The lower end of a small air cylinder opens into the mounting foot of a gripper and has to be closed there. Heights are from the foot.

- Bore: 16 mm up to 2.8, then 14 mm, with a lead-in for a seal that ends at 3.5.
- Retainer: an internal ring DIN 472, 16 x 1, whose upper side lies at 1.9.
- An air hole enters the 14 mm bore with its lower edge at 5.25; the seal has to stay below it.
- The piston comes to rest on this part at 5.4, with up to 66 N.
- Air at 7 bar presses it down on the ring with 108 N.
- It is opened only to change seals. 0 to 70 °C, filtered air.
- 500 a year.

From the ring at 1.9 to the piston's rest at 5.4 is 3.5 mm, and that is the thickness. A flanged disc does the job, turned from 6061-T6 bar, faced in a second chucking and anodised.

The spigot is 13.92 mm across and carries a 12 x 1 O-ring. A 12.4 mm groove floor leaves 0.8 mm for the 1 mm cord, a squeeze of 20%. The groove lies between 3.5 and 4.8 mm above the foot, so the seal stays clear of the air hole.

A flange 15.8 mm across and 0.8 mm thick sits in the wider bore. It spreads the 108 N on the ring out to 0.25 mm from the bore's wall, close to the groove, where the ring is strongest. It also keeps the cap from being pushed into the cylinder. There is 0.1 mm between flange and shoulder, so the ring can snap in, provided that the lower side of its groove, the shoulder and the flange's thickness are each held to ±0.03 mm: at worst that takes 0.09 mm.

The model, in build123d:

```python
"""End cap. z = 0 is its face on the ring, 1.9 mm above the foot; z runs into the cylinder."""

from build123d import *

EDGE_BREAK = 0.3
CAP_SEAT_D = 14
BORE_PLAY = 0.08
CAP_D, CAP_T, CAP_LIP, CAP_FLANGE_D, CAP_FLANGE_T = CAP_SEAT_D - BORE_PLAY, 3.5, 0.6, 15.8, 0.8
CAP_GROOVE_D = 12.4
CAP_GROOVE_W = 1.3
CAP_GROOVE_TOP = CAP_T - CAP_LIP


def half_section(*points):
    """The half section of a round piece, from (diameter, z) corners."""
    with BuildSketch(Plane.XZ) as section:
        Polygon(*[(d / 2, z) for d, z in points], align=None)
    return section.sketch


groove_foot = CAP_GROOVE_TOP - CAP_GROOVE_W
with BuildPart() as cap:
    revolve(half_section(
        (0, 0), (CAP_FLANGE_D, 0), (CAP_FLANGE_D, CAP_FLANGE_T), (CAP_D, CAP_FLANGE_T), (CAP_D, groove_foot), (CAP_GROOVE_D, groove_foot),
        (CAP_GROOVE_D, CAP_GROOVE_TOP), (CAP_D, CAP_GROOVE_TOP), (CAP_D, CAP_T), (0, CAP_T)), Axis.Z)
    faces = cap.faces().sort_by(Axis.Z)
    chamfer(faces[0].edges() + faces[-1].edges(), EDGE_BREAK / 2)

result = cap.part
```
